The operator's panel of a packing machine hangs from a swing arm, whose round mast turns in two plastic blocks. Design the upright that carries those blocks. The datum is the mast's axis at floor level, with x to the right, y to the rear and z up.

- It stands on a skirt at z 235 and meets a top rail's underside at z 1,286.9. Both run from y 41.5 to y 105.
- The blocks bear on its front face at y 41.5. Each is held by two M6 screws from the front, at x 35 and 51; the pairs are at z 892.7 and 1,272.7.
- A stop plate on the mast strikes the front face, and the left face at x 24, at the ends of the swing.
- The arm weighs 15 kg, with its centre about 0.6 m out, in any direction of the swing.
- No access from behind or inside after welding.
- Indoors, wiped with wet cloths. 25 a year.

The arm's weight gives 15 × 9.81 × 0.6 = 88 N·m, which the blocks turn into a pair of forces of about 230 N, 380 mm apart. The direction changes as the arm swings, so I check the weaker way.

A 38.1 × 63.5 × 3 mm tube in 304 has a section modulus of about 7,000 mm³ that way. Even the whole 88 N·m at one section gives only 12.5 MPa. The tube fills the depth of skirt and rail, and its flat sides meet the stop plate.

It is sawn square, 1,051.9 mm long. Four 9.1 mm holes in the front wall take M6 rivet nuts, because the wall is too thin to thread and the back of it can't be reached. The two in each pair are 16 mm apart, which leaves 6.9 mm of metal between them. They are drilled in a jig.

The part in build123d (millimetres):

```python
"""Pendant post.

The solid's origin is the middle of the tube: x 43.05, y 73.25, z 760.95 from the mast's axis at floor level, with the axes pointing the same ways.
The places below are measured from the machine's front left corner at floor level, where the mast stands at MAST.
"""

from typing import NamedTuple
from build123d import *

WAYS = {"+X": (1, 0, 0), "-X": (-1, 0, 0), "+Y": (0, 1, 0), "-Y": (0, -1, 0), "+Z": (0, 0, 1), "-Z": (0, 0, -1)}
PITCH = {4: 0.7, 5: 0.8, 6: 1, 8: 1.25, 10: 1.5, 12: 1.75, 18: 1, 20: 2.5, 22: 1, 42: 2.2}
RIVET_NUT = {4: (6.1, 10, 4), 5: (7.1, 12, 5), 6: (9.1, 14, 6), 8: (11.1, 17, 7)}  # hole, length, start of the thread
CUT = Mode.SUBTRACT


def at(origin, z="+Z", x=None):
    """A place whose z axis points the given way."""
    return Location(Plane(origin, WAYS[x or ("+Y" if z[1] == "X" else "+X")], WAYS[z]))


class Span(NamedTuple):
    """The room that a tube, plate or box takes in the machine."""

    x0: float
    x1: float
    y0: float
    y1: float
    z0: float
    z1: float

    @property
    def size(self):
        return self.x1 - self.x0, self.y1 - self.y0, self.z1 - self.z0

    @property
    def middle(self):
        return Vector(self.x0 + self.x1, self.y0 + self.y1, self.z0 + self.z1) / 2

    @property
    def place(self):
        return Pos(self.middle)

    @property
    def lengthwise(self):
        return at(self.middle, *(("+X", "+Z"), ("+Y", "+X"), ("+Z", "+X"))[self.size.index(max(self.size))])

    def shrunk(self, x=0, y=0, z=0):
        return Span(self.x0 + x, self.x1 - x, self.y0 + y, self.y1 - y, self.z0 + z, self.z1 - z)


def span(x, y, z):
    """Each of x, y and z is a start and a size; a negative size reaches back."""
    return Span(*(v for start, size in (x, y, z) for v in sorted((start, start + size))))


def to(start, end):
    return start, end - start


def about(middle, size):
    return middle - size / 2, size


class Screws(NamedTuple):
    """Screws of one kind. Each spot lies under a head, with its z axis pointing out of the hole. With a grip, they go into rivet nuts that begin so far under the head."""

    name: str
    standard: str
    d: int
    length: int
    spots: list
    grip: float | None = None


def spots(way, points, frames=(Location(),)):
    return [frame * at(point, way) for frame in frames for point in points]


CAP = "ISO4762"
GAUGE_11 = 3.04
TUBE, DEEP, SKIRT, TUBE_WALL, TUBE_CORNER = 38.1, 63.5, 127, 3, 5
LENGTH = 1650
HEIGHT = 1325
UNDERSIDE = 108
SKIRT_TOP = UNDERSIDE + SKIRT
RAIL_BOTTOM = HEIGHT - TUBE
FAR_Y = LENGTH - DEEP
PENDANT_POST_X = 1432
PENDANT_POST = span((PENDANT_POST_X, TUBE), (FAR_Y, DEEP), to(SKIRT_TOP, RAIL_BOTTOM))
MAST = (1408, 1545)
MAST_BLOCKS = [Pos(*MAST, z) for z in (1260, 880)]
MAST_BLOCK = Span(-48, PENDANT_POST.x1 - MAST[0], -38, FAR_Y - MAST[1], 0, 25.4)
MAST_WASHER = span(about(43, 30), (MAST_BLOCK.y0, -GAUGE_11), to(0, MAST_BLOCK.z1))  # it spreads the screws' load on the acetal
MAST_SCREWS = Screws("Mast screw", CAP, 6, 100, spots("-Y", [(x, MAST_WASHER.y0, MAST_BLOCK.z1 / 2) for x in (35, 51)], MAST_BLOCKS), MAST_BLOCK.y1 - MAST_WASHER.y0)


def hole(d, spot, depth=20):
    """A hole through thin work, square to the spot and centred on it."""
    with Locations(spot):
        Cylinder(d / 2, depth, mode=CUT)


def revolved(*profile, place=Location(), mode=Mode.ADD):
    """Turns a profile of (radius, z) points about the z axis of the place."""
    with BuildSketch(Plane.XZ) as half:
        Polygon(*profile, align=None)
    add(Solid.revolve(half.sketch.face(), 360, Axis.Z).moved(place), mode=mode)


def near(piece, place, screws):
    """The spots of these screws that reach the piece at the place, in its own coordinates."""
    box = piece.part.bounding_box()
    for spot in screws.spots:
        own = place.inverse() * spot
        ends = [own.position, (own * Pos(0, 0, -screws.length)).position]
        if all(min(a, b) < high - 0.01 and max(a, b) > low + 0.01 for a, b, low, high in zip(*ends, box.min, box.max)):
            yield own


def tapped(piece, place, *sets):
    """Threads two pitches past the screws' tips, in holes drilled two pitches deeper; or the holes for their rivet nuts."""
    for screws in sets:
        pitch = PITCH[screws.d]
        for own in list(near(piece, place, screws)):
            if screws.grip is not None:
                hole(RIVET_NUT[screws.d][0], own * Pos(0, 0, -screws.grip), 12)
                continue
            depth = screws.length + 2 * pitch
            revolved((0, 0), (screws.d / 2, 0), (screws.d / 2, -depth), ((screws.d - pitch) / 2, -depth), ((screws.d - pitch) / 2, -depth - 2 * pitch), (0, -depth - 2 * pitch), place=own, mode=CUT)


def hollow_section(wide, high, length, start=0, end=0):
    """Rectangular tube along z, with its ends mitred by start and end."""
    with BuildSketch() as section:
        RectangleRounded(wide, high, TUBE_CORNER)
        RectangleRounded(wide - 2 * TUBE_WALL, high - 2 * TUBE_WALL, TUBE_CORNER - TUBE_WALL, mode=CUT)
    extrude(section.sketch, length / 2 + wide, both=True)
    split(bisect_by=Plane(Pos(0, 0, -length / 2) * Rot(0, -start, 0)), keep=Keep.TOP)
    split(bisect_by=Plane(Pos(0, 0, length / 2) * Rot(0, -end, 0)), keep=Keep.BOTTOM)


def member(room, *taps, start=0, end=0, holes=()):
    """A frame tube that fills the room, tapped for the screws."""
    x, y, z = room.size
    with BuildPart() as tube:
        hollow_section(*((z, y, x), (x, z, y), (x, y, z))[room.size.index(max(room.size))], start, end)
        tapped(tube, room.lengthwise, *taps)
        for d, spot in holes:
            hole(d, room.lengthwise.inverse() * spot)
    return tube.part


result = member(PENDANT_POST, MAST_SCREWS)
```
